One spring in a toy's neck makes both front legs click and stay where a child sets them.

- Datum: the shoulder axis, common to both legs, at mid-width.
- Each leg has a flange from 11 to 13.2 mm off the mid-plane. Its rim is at 5.8 mm radius, with 90° V notches down to 4.95 mm.
- Space for the spring lies above the flanges, 28.9 mm long between the end walls. The upper shell can guide it, and a 1.8 mm wide rib at mid-width can press on it; both can be cut to suit.
- Holding torque: about 0.1 N·m per leg, with no slack in a notch.
- Dropped in by hand, without tools.
- Quantity: 100,000 a year.

Both flanges share one axis, so a single straight wire can serve them. It is pressed down in the middle and bends up at its ends. Hard-drawn spring wire, cut to 28.5 mm, needs no forming and cannot be put in the wrong way round.

The rib presses it 0.2 mm into the notches, which removes the slack. When one leg turns, its end lifts to 0.82 mm while the other stays at 0.2 mm, so the wire bends by 0.51 mm over a 22 mm span. At 1.1 mm diameter that takes 33 N, or 16.5 N at each end. On the 45° flank with some friction this gives 16.5 x 1.33 x 5.4 = 118 mNm.

The bending stress is then about 1,400 MPa, which this wire bears. If both legs are forced at the same instant it rises to about 2,200 MPa, and the wire may take a set. That case is to be tested.

The part in CadQuery (millimetres):

```python
"""Detent wire. Lies straight across the neck, in a notch of each front leg.

Drawn along Z from one end; in the toy Z runs across the neck, and the wire's middle, at Z = 14.25, lies at mid-width above the shoulder axis.
"""

import cadquery as cq

DETENT_D = 1.1
DETENT_L = 28.5

result = cq.Workplane("XY").circle(DETENT_D / 2).extrude(DETENT_L)
```
